One long wall of a generator's double-wall base tank. Measure x from the hood end of the 1,930 mm enclosure, y outward from its centreline, z up from the slab. The tank lies inside y 405; nothing may pass y 470.

Sealed against the wall are the basin's floor (z 12 to 16), its ends (x 14 and 1,560), the lid (z 620 to 625) and a dry well's end (x 1,916). The frame sits at z 635 on M16 bolts, with 5/8 in slab anchors straight below: y 438, x 113, 678, 1,243 and 1,808. Ribs 122 mm wide back the wall at the first three, and a gusset at x 1,880. A 1/2 NPT drain at x 1,475, z 40 needs a pan under it.

The fuelled set weighs about 2,050 kg, half of it on this wall. A leak can fill the basin with diesel, and the basin is air-tested at 0.3 bar. Outdoors; 1,200 a year.

The wall has to hold leaked diesel, carry half the set and offer bolts above and below on the same lines. A channel does all three. It is laser-cut and folded from 5 mm S235, then welded into the tank and painted.

It is 1,914 mm long and 635 mm high. Both 57 mm flanges turn outward, so bolts and anchors stay outside the fuel and within reach. The bends round off the inner face over its top and bottom 10 mm; lid and floor meet the flat plate between.

With 604 mm of diesel in the basin, the foot sees 0.604 × 840 × 9.81 = 5 kPa. Across the 443 mm between ribs that gives 0.005 × 443² / (2 × 5²) = 20 MPa. The air test at 0.3 bar governs: 0.03 × 443² / (2 × 5²) = 118 MPa, half of S235's yield stress of 235 MPa.

The upper flange has four 18 mm holes, the lower four of 19 mm. An 18 mm hole serves the drain. Below it the flange is notched, 130 mm widening to 208, to let the pan in. The notch starts where the bend ends, so the bend stays whole. A press brake can't fold a stretch that has no flange, so the laser only marks the notch's outline. The flange is folded whole, and the notch is then cut out with plasma.

CAD program (build123d, mm):

```python
"""Tank side near. Seen from outside, the hood end is on its left.

The solid's origin is on the inner face at x 965, y 405, z 0 of the brief; its x runs toward the hood, its y up and its z toward the centreline.
The places below are in the enclosure's axes, where this wall lies at negative y."""

import math
from build123d import *

NEAR, FAR = -1, 1
SIDES = (NEAR, FAR)
X, Y, Z = Vector(1, 0, 0), Vector(0, 1, 0), Vector(0, 0, 1)
STANDING = (Align.CENTER, Align.CENTER, Align.MIN)
CUT = Mode.SUBTRACT
CLEAR = {4: 4.5, 5: 5.5, 6: 7, 8: 9, 10: 11, 12: 13.5, 16: 18}
LENGTH, WIDTH = 1930, 940  # of the enclosure
MIDDLE, HALF = LENGTH / 2, WIDTH / 2
TANK_H, TANK_INSET = 635, 8
PLATE = 5  # tank sides, lid and frame
WEB_IN = 405  # centre line to the inside of tank sides and rails
WEB_OUT = WEB_IN + PLATE
FLANGE = 57
RIB_X = 113
RIB_PITCH = 565
TANK_BOLT_Y, ANCHOR_HOLE = 438, 19  # 5/8 in anchors
DRAIN_X, DRAIN_Z = 1475, 40
NOTCH_ROOT, NOTCH_MOUTH = 130, 208
LID_Z = TANK_H - 2 * PLATE
PORT_H = 20
PORTS = {"fill": (1100, -305, "2"), "gauge": (1210, -305, "2"), "vent": (803, 320, "2"), "leak": (1490, -320, "2"),
         "tank relief": (1190, 300, "3"), "basin relief": (1490, 320, "3"), "supply": (900, 255, "1/2"), "return": (705, 295, "1/2")}
CORNER_GAP = 0.2  # between two flanges of one piece


def seat(at, out, along=None):
    """A place whose z points along out, and whose x along along."""
    return Plane(origin=at, x_dir=along, z_dir=out).location


def on_wall(side, x, z, y=HALF):
    """On a long side, as seen from outside: x to the right, y up, z outward."""
    return seat((x, side * y, z), Y * side, X * -side)


def in_wall(side, x, z, y):
    """On a long side, facing the centre line."""
    return seat((x, side * y, z), Y * -side, X * side)


TANK_SIDE = {s: in_wall(s, MIDDLE, 0, WEB_IN) for s in SIDES}
PORT = {name: Pos(x, y, LID_Z + PORT_H) for name, (x, y, _) in PORTS.items()} | {"drain": on_wall(NEAR, DRAIN_X, DRAIN_Z, WEB_OUT + PORT_H)}
TANK_BOLTS = [Pos(RIB_X + k * RIB_PITCH, s * TANK_BOLT_Y, TANK_H + PLATE) for s in SIDES for k in range(4)]


def rect(x0, x1, y0, y1):
    """An outline whose edges 0 to 3 are bottom, right, top and left."""
    return [(x0, y0), (x1, y0), (x1, y1), (x0, y1)]


def profile(corners):
    """A face from corners (x, y), or (x, y, radius) where one is rounded."""
    points, runs = [Vector(c[0], c[1]) for c in corners], []
    for k, (p, c) in enumerate(zip(points, corners)):
        if len(c) < 3:
            runs.append([p])
            continue
        a, b = (points[k - 1] - p).normalized(), (points[(k + 1) % len(points)] - p).normalized()
        half = math.radians(a.get_angle(b)) / 2
        runs.append([p + a * (c[2] / math.tan(half)), p + (a + b).normalized() * (c[2] / math.sin(half) - c[2]), p + b * (c[2] / math.tan(half))])
    edges = []
    for run, after in zip(runs, runs[1:] + runs[:1]):
        if len(run) > 1:
            edges.append(Edge.make_three_point_arc(*run))
        if (after[0] - run[-1]).length > 1e-6:
            edges.append(Edge.make_line(run[-1], after[0]))
    return Face(Wire(edges))


def pad(plane, corners, depth, mode=Mode.ADD):
    extrude(plane * profile(corners), depth, dir=plane.z_dir, mode=mode)


def holes(place, fasteners, d, depth=12):
    """Holes in the piece that stands at place, under the fasteners' heads."""
    with Locations(*[place.inverse() * p * Pos(0, 0, -depth) for p in fasteners]):
        Cylinder(d / 2, depth, align=STANDING, mode=CUT)


def folded(line, t, radius=None):
    """The section of sheet that lies to the left of line, bent to an inner radius of one thickness unless another is given."""
    points, r = [Vector(p) for p in line], radius or t
    ways = [(b - a).normalized() for a, b in zip(points, points[1:])]
    face, back = [], []
    for p, a, b in zip(points, ways[:1] + ways, ways + ways[-1:]):
        q, turn = p + Z.cross(a + b) * (t / (1 + a.dot(b))), a.cross(b).Z
        radii = ((), ()) if abs(turn) < 1e-9 else ((r + t,), (r,)) if turn > 0 else ((r,), (r + t,))
        face.append((p.X, p.Y, *radii[0]))
        back.append((q.X, q.Y, *radii[1]))
    return face + back[::-1]


def sheet(outline, t, folds, closed=False):
    """Sheet with its outer face on z = 0 and flanges toward -z. folds gives, for an edge of the outline, the corners of its flange as (outward, down).
    Where two flanges meet, the corner is relieved; closed: those of a single leg run on until they all but touch."""
    points = [Vector(p) for p in outline]
    count = len(points)
    ways = [(b - a).normalized() for a, b in zip(points, points[1:] + points[:1])]
    setback = [2 * t * math.tan(math.atan2(folds[k][0][1], folds[k][0][0]) / 2) if k in folds else 0 for k in range(count)]
    flat = [p + (ways[k] * setback[k - 1] - ways[k - 1] * setback[k]) / ways[k - 1].cross(ways[k]).Z for k, p in enumerate(points)]
    corners = [[p - ways[k - 1] * (t / 2), p + ways[k] * (t / 2)] if setback[k] and setback[k - 1] else [p] for k, p in enumerate(flat)]
    pad(Plane.XY.offset(-t), [(p.X, p.Y) for corner in corners for p in corner], t)
    for k, legs in folds.items():
        out, start, following = ways[k].cross(Z), corners[k][-1], (k + 1) % count
        root, length = start + out * setback[k], (corners[following][0] - start).length
        pad(Plane(root, out, ways[k]), folded([(-setback[k] - t, 0), (0, 0), *legs], t), length)
        if closed and len(legs) == 1:
            a, b = ((t / 2 + t * math.tan(math.radians(ways[j - 1].get_angle(ways[j])) / 2) - CORNER_GAP) * (len(corners[j]) > 1) for j in (k, following))
            pad(Plane(root - ways[k] * a, out, ways[k]), rect(-t, 0, 2 * t, legs[0][1]), a + length + b)


def lips(depth, *edges):
    return {k: [(0, depth)] for k in edges}


side = NEAR

reach = MIDDLE - TANK_INSET
with BuildPart() as part:
    sheet(rect(-reach, reach, 0, TANK_H), PLATE, lips(FLANGE, 0, 2))
    holes(TANK_SIDE[side], TANK_BOLTS, CLEAR[16])
    holes(TANK_SIDE[side], [Pos(0, 0, -TANK_H) * p for p in TANK_BOLTS], ANCHOR_HOLE)
    if side == NEAR:  # the basin's drain, and room for a pan under it
        holes(TANK_SIDE[side], [PORT["drain"]], 18, PORT_H + PLATE)
        notch = [(-NOTCH_ROOT / 2, -2 * PLATE), (NOTCH_ROOT / 2, -2 * PLATE), (NOTCH_MOUTH / 2, -FLANGE), (-NOTCH_MOUTH / 2, -FLANGE)]
        pad(Plane((MIDDLE - DRAIN_X, PLATE, 0), X, -Y), notch, PLATE, CUT)

result = part.part
```
